- Tub-side half of a track's drive wheel: it takes torque from a servo horn, drives one row of belt lugs and passes torque on to the outer half.
- Depths run from the track's middle plane toward the tub.
- Horn: flat face at 27.5, with a 5.8 pilot 1.8 high. Four 2.2 x 9.5 screws on a 28 circle pass through its 2.8 arms.
- Outer half: its journal tapers from 13.9 at depth 6.1 to 13.5 at its end, depth 25.7. The last 8 mm have four tapered ways, 2.96 wide at the end. Its own notches, for the other row of lugs, stand half a pitch off these ways, so the notches here must stand in line with the ways. The halves must not turn on each other.
- Belt: runs at radius 29, 16 lugs a turn. Lugs are 2.6 high, 3.8 long at the tread and 7 to 10.1 deep. The belt's edge is at 24.
- A fixed frame ends at 5.8, but its guard, which stands round part of the wheel from radius 32.2, reaches 15 deep.
- Torque 0.47 N m at stall.
- Two per base make 200,000 a year.

The horn's face lies beyond the belt's edge and the lugs lie close to the frame, so the wheel is a rim with a cone that closes toward the tub. The rim runs from 6.5 to 18.5 deep; the cone ends flat at 27.5. It is an ABS moulding with 1.8 walls and four ribs inside.

Sixteen notches go right through the rim, because the lugs are taller than its wall. They narrow from 5.4 to 5.0, which is draft for the mould.

The socket guides the journal with 0.1 of play, then grips its last 8 mm with 0.06 of interference. Four keys with 2° flanks wedge into the journal's ways, 0.04 tight, so there is no lash between the halves. At stall each key takes at most 470 / (4 × 6.2) = 19 N.

Four bosses 8 long take the horn's screws, at 470 / (4 × 14) = 8.4 N each. A 6.0 hole centres the horn's pilot.

CAD program (CadQuery, mm):

```python
"""Inner drive wheel."""

import math
import cadquery as cq

WALL = 1.8
DRAFT, FINE_DRAFT = 1.0, 0.6            # shells; ribs, bores and treads
RIB = 1.3
LEAD_IN = 0.4
HORN_SCREW_D = 2.2
HORN_PILOT = 1.6
HORN_BOSS_L = 8
SLIP = 0.1                              # on the diameter of a peg or pilot that only locates
DRIVE_R = 29
TEETH = 16                              # notches in the drive wheel
END_PLAY = 0.3
FRAME_HALF = 5.8
HUB_FROM = FRAME_HALF + END_PLAY
RIM_FROM, NOTCH_TO, TOOTH_GAP = 6.5, 10.5, 5.4
CONE_FROM, CONE_TO, CONE_BIG_R, CONE_SMALL_R = 18.5, 27.5, 27.8, 19.5
DRIVE_HUB_D = 17.6
JOURNAL_D = 14.2
GRIP_L, GRIP_TIGHT = 8, 0.06            # the journal's end is pressed into the inner half
WEDGES = 4
WEDGE_W = 3
WEDGE_R = 5.6
WEDGE_TAPER = 2
HORN_PILOT_D = 5.8
HORN_SCREW_R = 14


def lean(height, angle=DRAFT):
    return abs(height) * math.tan(math.radians(angle))


def turned(profile):
    """A body of revolution about the upright axis from (radius, z) corners."""
    return cq.Workplane("XZ").polyline(profile).close().revolve(360, (0, 0, 0), (0, 1, 0))


def pilot(d, mouth, floor):
    """A cored hole with a lead-in and draft; d is its size at the floor."""
    way = math.copysign(LEAD_IN, floor - mouth)
    wide = d / 2 + lean(floor - mouth - way, FINE_DRAFT)
    return turned([(0, mouth), (wide + LEAD_IN, mouth), (wide, mouth + way), (d / 2, floor), (0, floor)])


def spokes(count, inner, outer, width, z0, z1, angle, first=0):
    """Radial bars from z0, drawn up or down to z1; their sides lean inward by the draft."""
    return (
        cq.Workplane("XY", origin=(0, 0, z0))
        .polarArray((inner + outer) / 2, first, 360, count)
        .rect(outer - inner, width)
        .extrude(z1 - z0, taper=angle)
    )


def journal(z):
    """The journal's radius at z outboard of the track's middle plane."""
    return JOURNAL_D / 2 - lean(HUB_FROM - z, FINE_DRAFT)


def rim(z):
    return DRIVE_R - lean(z - NOTCH_TO, FINE_DRAFT)


def make_inner_drive_wheel():
    floor, inner = CONE_TO - WALL, DRIVE_R - WALL
    wheel = turned([
        (0, floor), (CONE_SMALL_R - 0.8, floor), (CONE_BIG_R - 0.9, CONE_FROM - WALL + 0.2),
        (inner - 0.2, CONE_FROM - WALL), (inner, RIM_FROM), (DRIVE_R - 0.1, RIM_FROM), (DRIVE_R, NOTCH_TO),
        (rim(CONE_FROM), CONE_FROM - LEAD_IN), (DRIVE_R - LEAD_IN, CONE_FROM), (CONE_BIG_R, CONE_FROM),
        (CONE_SMALL_R + 0.6, CONE_TO - 0.3), (CONE_SMALL_R - 0.2, CONE_TO), (0, CONE_TO),
    ])

    # Hub, ribs and horn screw bosses inside
    inside = cq.Workplane("XY", origin=(0, 0, floor))
    hub = inside.circle((DRIVE_HUB_D + 0.2) / 2).extrude(HUB_FROM - floor, taper=FINE_DRAFT)
    web = turned([
        (DRIVE_HUB_D / 2 - 1, floor + 1), (CONE_SMALL_R - 1, floor + 1), (inner, CONE_FROM - 1.2),
        (inner + 0.6, CONE_FROM - 2), (inner + 0.6, NOTCH_TO + 1), (DRIVE_HUB_D / 2 - 1, NOTCH_TO + 1),
    ])
    ribs = spokes(4, 5, DRIVE_R, RIB, CONE_TO, NOTCH_TO, FINE_DRAFT, 45).intersect(web)
    horn_holes = [(HORN_SCREW_R, 0), (0, HORN_SCREW_R), (-HORN_SCREW_R, 0), (0, -HORN_SCREW_R)]
    bosses = (
        cq.Workplane("XY", origin=(0, 0, floor))
        .pushPoints(horn_holes)
        .circle(HORN_SCREW_D + 0.2)
        .extrude(CONE_TO - HORN_BOSS_L - floor, taper=DRAFT)
    )
    wheel = wheel.union(hub).union(ribs).union(bosses)
    horn_pilot = pilot(HORN_PILOT, CONE_TO, CONE_TO - HORN_BOSS_L)
    for x, y in horn_holes:
        wheel = wheel.cut(horn_pilot.translate((x, y, 0)))

    # Socket for the outer half's journal: a guide, then the press seat with its keys; and the hole for the horn's pilot
    grip = floor - GRIP_L
    stations = [(HUB_FROM, SLIP + 2 * LEAD_IN), (HUB_FROM + LEAD_IN, SLIP), (grip - LEAD_IN, SLIP),
                (grip, -GRIP_TIGHT), (floor, -GRIP_TIGHT)]
    socket = turned([(0, HUB_FROM), *((journal(-z) + play / 2, z) for z, play in stations), (0, floor)])
    wedges = (
        spokes(WEDGES, WEDGE_R, JOURNAL_D / 2 + 1, WEDGE_W, floor, grip + LEAD_IN, WEDGE_TAPER)
        .faces("<Z").edges().chamfer(LEAD_IN)
    )
    wheel = wheel.cut(socket).union(wedges).cut(pilot(HORN_PILOT_D + 0.2, CONE_TO, floor))

    # Notches in a drive wheel's rim for one row of the belt's lugs
    tooth_gaps = spokes(TEETH, DRIVE_R - 4, DRIVE_R + 2, TOOTH_GAP, RIM_FROM, NOTCH_TO, 3)
    return wheel.cut(tooth_gaps)


result = make_inner_drive_wheel()
```
